Seven visible caps clamp the clear cover of a children's maze toy to its board; 210,000 are needed a year. Heights are from the cover's top face, on the cap's axis.

- The cover is 2 mm thick and has a 5.2 mm square hole with 1 mm corners, turned 45°.
- Below it the board has a round seat, 5 mm across, with its floor at -5.5 mm.
- A 2.2 mm thread-forming screw comes up from the back along the axis. Its tip ends at +1 mm.
- The cap must not turn while the screw is driven, and nobody can hold it from the front.
- It must press on the cover even when cover thickness and seat depth are out by 0.3 mm together.
- A child may pull on it with 90 N.
- It may stand up to 6 mm above the cover, and must be smooth to the touch.

The screw pulls from below, so the cap needs three things in line: a head to press, a neck that can't turn and a boss to take the thread. At 210,000 a year that is one ABS moulding from a straight-pull tool, parted under the head so that no line crosses the dome.

The head is 10.5 mm across and covers the hole's corners by 2 mm a side. It is domed to 3 mm, with a rounded edge.

The neck is a 4.8 mm square, turned 45° to match. It is only 1.5 mm long, so it stays clear of the board. The boss, 4.6 mm across, ends at -5 mm. The 0.5 mm left below it takes up the 0.3 mm error, and the head still lands on the cover.

A 1.7 mm pilot runs 6.8 mm deep, 0.8 mm past the screw's tip, and leaves 1.2 mm under the dome. Without the screw's 2 mm point, the thread holds over 4 mm: 90 N / (π x 2.2 x 4) is about 3 MPa in shear, low for ABS.

The part in CadQuery (millimetres):

```python
"""Cap pin. Origin under the domed head. The square neck lies in the cover, and the boss below it takes the screw."""

import math
import cadquery as cq

CAP_D, CAP_H, DOME_R, CAP_EDGE_R = 10.5, 3, 9, 1.5
NECK_W, NECK_R, NECK_L, NECK_TURN = 4.8, 0.8, 1.5, 45  # the square neck keeps the cap from turning
BOSS_D, BOSS_L, BOSS_BREAK, DRAFT = 4.6, 5, 0.3, 0.5
PILOT_D, PILOT_L, PILOT_BREAK = 1.7, 6.8, 0.35

dome = cq.Workplane("XY", origin=(0, 0, CAP_H - DOME_R)).sphere(DOME_R)
head = (
    cq.Workplane("XY")
    .circle(CAP_D / 2)
    .extrude(2 * CAP_H)
    .intersect(dome)
    .faces("%CYLINDER")
    .edges(">Z")
    .fillet(CAP_EDGE_R)
)

neck = (
    cq.Workplane("XY")
    .rect(NECK_W, NECK_W)
    .extrude(-NECK_L)
    .edges("|Z")
    .fillet(NECK_R)
    .rotate((0, 0, 0), (0, 0, 1), NECK_TURN)
)

boss_end_r = BOSS_D / 2 - BOSS_L * math.tan(math.radians(DRAFT))
boss = (
    cq.Workplane("XZ")
    .polyline([(0, 0), (BOSS_D / 2, 0), (boss_end_r, -BOSS_L), (0, -BOSS_L)])
    .close()
    .revolve(360, (0, 0), (0, 1))
    .faces("<Z")
    .edges()
    .chamfer(BOSS_BREAK)
)

pilot = cq.Workplane("XY", origin=(0, 0, -BOSS_L)).circle(PILOT_D / 2).extrude(PILOT_L)

result = (
    head.union(neck)
    .union(boss)
    .cut(pilot)
    .faces("<Z")
    .edges(cq.selectors.RadiusNthSelector(0))
    .chamfer(PILOT_BREAK)
)
```
